We want a cabinet door that one person can lift off without tools. Its top pivot should be a pin that a finger pulls down and a spring returns. 4,000 a year, indoors.

Datum: top of the door, on the pivot axis.

The cabinet's ledge is 4 mm above, 1.2 mm thick, with a 6.3 mm hole. In the door the pin passes three plates with 6.3 mm holes: from 0 to 1.2 mm, 11.7 to 12.9 mm and 40.2 to 41.4 mm below the top.

The spring, 6.6 mm inside, stands on the lowest plate. It is 24 mm long with the pin up, and gives 10 N there and 16 N when drawn. Cross pins 2 mm in diameter and 10 mm long are available to carry it and to keep the pin captive.

A door flange stands 5.3 mm outward of the axis; the finger comes from the other side. Side load is 20 N.

A 6 mm pin slides freely in 6.3 mm holes and inside the spring. Bright S355 rod needs no turning: it is cut, cross drilled, bent and zinc plated.

It stands 11 mm above the door, so 7 mm enters the ledge. Drawn down 8.5 mm it leaves 2.5 mm, which is 1.5 mm below the ledge, and the door tips out.

Two 2 mm cross holes set the motion. The first, 2.2 mm below the door's top, puts its cross pin under the top plate at rest and on the second plate after 8.5 mm. The other, at 15.2 mm, puts a cross pin on top of the spring.

The lower end turns 90 degrees into a tail reaching 30 mm from the axis, away from the flange, for the finger. It lies 62 mm down, so the bend, 9 mm in radius, starts nearly 12 mm below the lowest plate. Chamfers of 0.5 mm lead the pin into its holes.

The part in CadQuery (millimetres):

```python
"""Upper pin. z = 0 is the top of the door; a finger pulls the tail down to free it."""

import cadquery as cq

SHEET = 1.21
PIN = 6
PIN_OUT = 11
PIN_STROKE, PIN_DROP, PIN_TAIL, PIN_BEND = 8.5, 62, 30, 9  # the upper pin's bent tail lies this far under the door's top
SPRING_PIN_D = 2
GUIDE_TOP = SHEET + SPRING_PIN_D + PIN_STROKE  # this and the next are depths below the door's top: of the second plate, and of the cross pins' centres
CROSS_PIN_Z = (SHEET + SPRING_PIN_D / 2, GUIDE_TOP + 3.5)

path = (
    cq.Workplane("XZ")
    .moveTo(0, PIN_OUT)
    .lineTo(0, -PIN_DROP + PIN_BEND)
    .tangentArcPoint((-PIN_BEND, -PIN_DROP), relative=False)
    .lineTo(-PIN_TAIL, -PIN_DROP)
)
cross_holes = (
    cq.Workplane("YZ")
    .pushPoints([(0, -z) for z in CROSS_PIN_Z])
    .circle(SPRING_PIN_D / 2)
    .extrude(PIN, both=True)
)
pin = (
    cq.Workplane("XY", origin=(0, 0, PIN_OUT))
    .circle(PIN / 2)
    .sweep(path)
    .faces("%PLANE")
    .edges()
    .chamfer(0.5)
    .cut(cross_holes)
)

result = pin
```
